A thumb pushes this button to unlock and move the slider of a snap-off knife, with up to 10 N. Its own travel is 1.3 mm either way; then it drags the carrier, whose neck is 5.3 mm wide and runs from x = -17 to 12 with its top at z = 5.6 (x rearward from the lock tooth, y from the middle, z from the track floor), and whose ledge, from z = 1.05 to 2.35 with its edge at y = 1.3, x = -10.6, must retain it. A spring hump of 0.75 mm radius presses toward +y at x = -3.9 and must centre it, riding into place at assembly; centred, it must block a spring heel, 0.3 mm thick, that ends at (0.34, -0.46) between z = 0.9 and 5.4 and pushes with 48 N, and pass that to a steel lip with its edge at y = 2.75, z = 2.5 to 3. The neck has a pocket for the spring and the button's inner parts, from x = -15.6 to 3.8, with its floor at z = 0.85 and open right through at the ledge. It reaches from y = -0.56 or lower up to y = 1.85, from x = -7.6 on up to 2.75, and from x = -3.2 on up to 3.75. The spring's other arm runs at y = -2.3 from x = -14.2 to -1.2 and bows toward -y, so it needs room there. We need 500,000 a year, no higher than z = 10.

Because it slides along a steel lip, I mould the button in acetal. It is 35 x 8.5 mm and 8 mm above the track at its highest. The front pad has a sunk panel with ribs 0.15 mm high; the rear block has a thumb ramp. Two side strips, about 1.1 mm wide, join them, so either end works the lock.

The heel is blocked by a bolt 1.2 mm wide, 0.2 mm behind it. The bolt is clear after 0.75 mm of the 1.3 mm travel. It stands on a keel 4.4 mm long that backs onto the lip, with a foot under the lip. Over 0.3 x 2.9 mm, 48 N gives 55 MPa, high for acetal and worth a test. Below the lip the bolt slopes back by 0.3 mm, so it still passes the heel when the parts tilt.

A V with 38° flanks centres the button; its lower edge is bevelled to ride over the hump. A hook with a 0.5 mm barb snaps under the ledge.

The part in FreeCAD (millimetres):

```python
"""Button."""

import FreeCAD as App
import Part
from FreeCAD import Vector
from math import cos, radians, tan

DRAFT = 1
PLAY = 0.1
SLIP = 0.05
EDGE_R = 0.5
LEAD_IN = 1
PITCH = 5
LIP_GAP = 5.5
SHEET = 0.5
INSIDE = 2.5
FLANK = 40
CREST_R = 1.2
TOP = INSIDE + SHEET
FLANK_SLOPE = tan(radians(FLANK))
CREST = LIP_GAP / 2 + CREST_R * (1 - 1 / cos(radians(FLANK)))
ROOT = CREST + PITCH / 2 * FLANK_SLOPE
RELEASE = 1.3  # the button's own travel either way
SLIDER_W, SKIRT_Z = 8.5, TOP + 3 * PLAY
LEAF_T = 0.3
LEAF_R = 0.6
LOOP_X = -14.2
HEEL_L = 3
HEEL_LEAN = 5
HUMP_X = -3.9
VEE = 38
TOOTH_R = LEAF_R + LEAF_T / 2
TOOTH_Y = TOOTH_R / cos(radians(FLANK)) - ROOT
HEEL = App.Placement(Vector(0, TOOTH_Y, 0), App.Rotation(Vector(0, 0, 1), HEEL_LEAN)).multVec(Vector(LEAF_R, HEEL_L, 0))
HEEL_X, HEEL_Y = HEEL.x, HEEL.y
BUTTON_X, PAD_END, BLOCK_X, BUTTON_END, BUTTON_R = -20, 5.7, 6.5, 15, 1
HOLLOW_R, HOLLOW_DEPTH = 2.5, 0.5
PANEL_X, PANEL_END, PANEL_W, RIB_PITCH = -18.5, 4.5, 5.7, 0.45
THUMB_CREST, THUMB_END, THUMB_W = 12.3, 14.3, 5.8
BUTTON_Z, PANEL_DEPTH, PANEL_SLOPE, RIB_H = 8, 0.45, 40, 0.15
RIBS = round((PANEL_END - PANEL_X) / RIB_PITCH)
BLOCK_Z, THUMB_LOW, THUMB_Z, BRIDGE_W, BRIDGE_Z = 6.7, 7.2, 8, 7.7, 5.4
HOOK_X, HOOK_Y, HOOK_L, HOOK_T, BARB, BARB_Z = -10.6, 1.25, 3, 0.8, 0.5, 0.95
BOLT_W, KEEL_Y, KEEL_L, FOOT_W, VEE_DEPTH, NEST_Y = 1.2, 1.6, 4.4, 0.9, 1.7, -3.1
BOLT_GAP, BOLT_RELIEF = 0.2, 0.3  # behind the heel, and more at the bolt's lower end
VEE_BEVEL = 0.4  # low, so that the hump presses close above the lip and hardly tilts the button
VEE_HALF = VEE_DEPTH / tan(radians(VEE))
BOLT_Y = HEEL_Y + BOLT_GAP
BASE_Z = INSIDE - PLAY - SLIP
NECK_X = -17
NECK_END = 12
NECK_Z = 5.6
FLARE = 12
LEDGE_Z = BARB_Z + PLAY


def prism(points, along):
    """A closed outline, extruded."""
    return Part.Face(Part.makePolygon([*points, points[0]])).extrude(along)


def upright(shape):
    """The vertical edges of a prism."""
    return [e for e in shape.Edges if e.BoundBox.ZLength > 1]


def top_rim(shape, z):
    """The edges that lie at height z, where the shape ends."""
    return [e for e in shape.Edges if e.CenterOfMass.z > z - 0.01]


def drafted(front, rear, width, start, end, rounds, angle):
    """A body that narrows from start to end, with a half cone at each end listed in rounds."""
    height, radius = abs(end - start), width / 2
    inset = height * tan(radians(angle))
    x1, x2 = front, rear
    x1_end, x2_end = front + inset, rear - inset
    cones = []
    if front in rounds:
        x1 = x1_end = front + radius
        cone = Part.makeCone(radius, radius - inset, height, Vector(x1, 0, 0), Vector(0, 0, 1), 180)
        cones.append(cone.rotated(Vector(x1, 0, 0), Vector(0, 0, 1), 90))
    if rear in rounds:
        x2 = x2_end = rear - radius
        cone = Part.makeCone(radius, radius - inset, height, Vector(x2, 0, 0), Vector(0, 0, 1), 180)
        cones.append(cone.rotated(Vector(x2, 0, 0), Vector(0, 0, 1), -90))
    # a wedge narrows along y, so it is turned up
    wedge = Part.makeWedge(x1, 0, -radius, inset - radius, x1_end, x2, height, radius, radius - inset, x2_end)
    body = wedge.rotated(Vector(0, 0, 0), Vector(1, 0, 0), 90).multiFuse(cones).removeSplitter()
    if end < start:
        body = body.rotated(Vector(0, 0, 0), Vector(1, 0, 0), 180)
    return body.translated(Vector(0, 0, start))


def bullet(flat, tip, width, start, end, radius=0, all_round=False, angle=DRAFT):
    """A drafted body, square at x = flat and round at x = tip, its edges rounded at the height where it ends."""
    body = drafted(min(flat, tip), max(flat, tip), width, start, end, (tip,), angle)
    if radius:
        rim = sorted(top_rim(body, end), key=lambda e: e.CenterOfMass.x)
        body = body.makeFillet(radius, rim if all_round else rim[1:])
    return body


def oblong(front, rear, width, start, end, radius):
    """The same, round at both ends."""
    body = drafted(front, rear, width, start, end, (front, rear), DRAFT)
    return body.makeFillet(radius, top_rim(body, end))


button = bullet(PAD_END, BUTTON_X, SLIDER_W, SKIRT_Z, BUTTON_Z, BUTTON_R, all_round=True)

# sunk panel, whose fine ribs turn their steep faces to the thumb that pushes
ribs = [(PANEL_X + (k + up) * RIB_PITCH, BUTTON_Z - PANEL_DEPTH + up * RIB_H) for k in range(RIBS) for up in (0, 1)]
ribbing = prism(
    [Vector(x, -PANEL_W, z) for x, z in [*ribs, (ribs[-1][0], NECK_Z), (PANEL_X, NECK_Z)]],
    Vector(0, 2 * PANEL_W, 0),
)
panel = bullet(PANEL_END, PANEL_X, PANEL_W, BUTTON_Z, BUTTON_Z - PANEL_DEPTH, angle=PANEL_SLOPE).cut(ribbing)
button = button.cut(panel)

# hollow in the rear face
button = button.cut(Part.makeCylinder(HOLLOW_R, 2 * BUTTON_Z, Vector(PAD_END - HOLLOW_DEPTH + HOLLOW_R, 0, 0)))

# rear block with its thumb ramp
button = button.fuse(bullet(BLOCK_X, BUTTON_END, SLIDER_W, SKIRT_Z, BLOCK_Z, EDGE_R))
ramp_l, ramp_h = THUMB_CREST - BLOCK_X, THUMB_Z - THUMB_LOW
ramp_r = (ramp_l**2 + ramp_h**2) / (2 * ramp_h)
ramp = Part.makeCylinder(ramp_r, 2 * THUMB_W, Vector(BLOCK_X, -THUMB_W, THUMB_LOW + ramp_r), Vector(0, 1, 0))
thumb = bullet(BLOCK_X, THUMB_END, THUMB_W, SKIRT_Z, THUMB_Z).cut(ramp)
crest = max((e for e in thumb.Edges if e.BoundBox.XLength < 0.05), key=lambda e: e.CenterOfMass.z)
thumb = thumb.makeFillet(2 * EDGE_R, [crest])
rim = [e for e in thumb.Edges if e.BoundBox.XLength > 0.05 and e.CenterOfMass.z > BLOCK_Z]
thumb = thumb.makeFillet(EDGE_R / 2, rim)
button = button.fuse(thumb)

# a sunk bridge ties it to the pad, so that either frees the lock
button = button.fuse(bullet(0, THUMB_END, BRIDGE_W, SKIRT_Z, BRIDGE_Z))

# room for the carrier's neck, and for the leaf's bow
button = button.cut(oblong(NECK_X - RELEASE, NECK_END + RELEASE, LIP_GAP, BASE_Z, NECK_Z, EDGE_R))
nest = Part.makeBox(-LOOP_X, LIP_GAP / 2, NECK_Z, Vector(LOOP_X, NEST_Y, 0))
button = button.cut(nest.makeFillet(EDGE_R, upright(nest)))

# V for the leaf's hump, bevelled below to ride over it
button = button.fuse(
    Part.makeBox(
        2 * VEE_HALF, VEE_DEPTH + EDGE_R, NECK_Z - SKIRT_Z,
        Vector(HUMP_X - VEE_HALF, LIP_GAP / 2 - VEE_DEPTH, SKIRT_Z),
    )
)
for wider, rise in ((0, NECK_Z - SKIRT_Z), (EDGE_R, VEE_BEVEL)):
    apex = Vector(HUMP_X, LIP_GAP / 2 + wider, SKIRT_Z)
    vee = [apex, apex + Vector(-2 * VEE_HALF, -2 * VEE_DEPTH, 0), apex + Vector(2 * VEE_HALF, -2 * VEE_DEPTH, 0)]
    button = button.cut(prism(vee, Vector(0, -wider, rise)))

# bolt behind the leaf's heel, on a keel that bears on the plain lip and has a foot under it
back, lean = LIP_GAP / 2 - SLIP, (KEEL_Y - HEEL_Y) * tan(radians(FLARE))
half = [(BOLT_W / 2, 0, BOLT_Y), (BOLT_W / 2, lean, KEEL_Y), (KEEL_L / 2, 0, KEEL_Y), (KEEL_L / 2, 0, back + FOOT_W)]
keel = prism(
    [Vector(HEEL_X + side * x - shift, y, LEDGE_Z) for side in (1, -1) for x, shift, y in half[::side]],
    Vector(0, 0, NECK_Z - LEDGE_Z),
)
button = button.fuse(keel.makeFillet(1.5 * PLAY, upright(keel)))
half = [(KEEL_L / 2 - LEAD_IN, BASE_Z), (KEEL_L / 2, BASE_Z - BARB), (KEEL_L / 2, SKIRT_Z)]
button = button.cut(
    prism(
        [Vector(HEEL_X + side * x, back, z) for side in (1, -1) for x, z in half[::side]],
        Vector(0, FOOT_W, 0),
    )
)

# below the lips the bolt slopes back, so that it still passes the heel when button and leaf tilt in their play
relief = [(BOLT_Y, INSIDE), (BOLT_Y, LEDGE_Z), (BOLT_Y + BOLT_RELIEF, LEDGE_Z)]
button = button.cut(prism([Vector(HEEL_X - BOLT_W, y, z) for y, z in relief], Vector(2 * BOLT_W, 0, 0)))

# hook, which snaps through the carrier
inner, outer = HOOK_Y - HOOK_T, HOOK_Y + BARB
hook = [
    (inner, NECK_Z), (inner, BARB_Z), (inner + 2 * PLAY, 2 * PLAY), (HOOK_Y, 2 * PLAY), (outer, BARB_Z - 2 * PLAY), (outer, BARB_Z),
    (HOOK_Y, BARB_Z), (HOOK_Y, INSIDE), (outer, SKIRT_Z), (outer, NECK_Z),
]
button = button.fuse(prism([Vector(HOOK_X - HOOK_L / 2, y, z) for y, z in hook], Vector(HOOK_L, 0, 0)))

result = button.removeSplitter()
Part.show(result)
```
